To find zero, each of the robot's six joints gets a small body that guides a spring-loaded feeler pin into a notch on the next link. Design that body. Its seating face is the datum.

Below the datum it screws into M10 × 1, in places only 6 mm deep, on a flat 22 mm across; two of the 6 mm plates end 9 mm from the thread's axis. The next link passes 15 mm below, and its notch is 2.6 mm deep. At rest the pin's tip stands 13 mm below, held by a clip 0.6 mm thick under the body's lower end.

The pin is 3.96 mm thick with a 6.9 mm head, 4 high. Its length will follow your body. The spring is 6.3 mm across and 13 long when fitted, under the head.

Above, a hand probe or a cap 16 mm across screws onto M12 × 1; the cap is 8.5 mm deep inside. The pin must not stick out there. Dust and coolant mist are normal. Yearly need: 9,000.

Everything here but two flats is round and on one axis, so I turn it from C45 bar, 30 mm long, and mill the flats.

The foot reaches 10 mm below the seat. That puts 4.5 mm of thread into a 6 mm plate and leaves 5 mm to the passing link, or 4.4 under the clip. A 16 mm collar, 12 high, bears on the seat. Above it the M12 × 1 end is 8 mm long with its relief, so the 8.5 mm cap closes on the collar.

Inside, a reamed 4 mm bore guides the pin over 12 mm, three times its thickness. With 0.04 mm of play, the tip can stray about 0.045 mm when it reaches the bottom of the notch.

Above the guide the bore opens to 7 mm for spring and head. Spring and head take 17 of its 18 mm, so the pin ends 1 mm below the rim. Reliefs behind both threads let them screw home to the collar.

On a collar round all over, no spanner could tighten the body on its seat, or hold it while the cap or probe is unscrewed, and it could come loose with them. So the collar has two flats 13 mm across, from 3 to 10 mm above the seat; they leave 3 mm of wall round the 7 mm bore.

CAD program (CadQuery, mm):

```python
"""Gauge cartridge. z runs up from the foot's lower end; the seating face, the datum, lies at z = 10."""

import cadquery as cq


def stepped(steps, lead=0.5):
    """The profile of a shaft or hub, with a lead-in at both ends."""
    profile, z = [], 0
    for d, length in steps:
        profile += [(d / 2, z), (d / 2, z + length)]
        z += length
    first, last = profile[0][0], profile[-1][0]
    return [(first - lead, 0), (first, lead), *profile[1:-1], (last, z - lead), (last - lead, z)]


def length_of(steps):
    return sum(length for _, length in steps)


GAUGE_FOOT = 10
CARTRIDGE = [(10, GAUGE_FOOT - 1.5), (8.6, 1.5), (16, 12), (10.6, 1.5), (12, 6.5)]
CARTRIDGE_L = length_of(CARTRIDGE)
FEELER_D = 4
FEELER_GUIDE = 12
FEELER_ROOM = 7
FLATS, FLATS_Z = 13, (3, 10)  # for a spanner: the size across, and both ends above the seat
CARTRIDGE_PROFILE = stepped(CARTRIDGE, lead=0.7) + [
    (FEELER_ROOM / 2, CARTRIDGE_L),
    (FEELER_ROOM / 2, FEELER_GUIDE),
    (FEELER_D / 2, FEELER_GUIDE),
    (FEELER_D / 2, 0),
]

piece = cq.Workplane("XZ").polyline(CARTRIDGE_PROFILE).close().revolve(360, (0, 0), (0, 1))

# the collar's two flats
flats = (
    cq.Workplane("XY", origin=(0, 0, GAUGE_FOOT + sum(FLATS_Z) / 2))
    .pushPoints([(side * (FLATS / 2 + 2.5), 0) for side in (-1, 1)])
    .box(5, 20, FLATS_Z[1] - FLATS_Z[0])
)

result = piece.cut(flats)
```
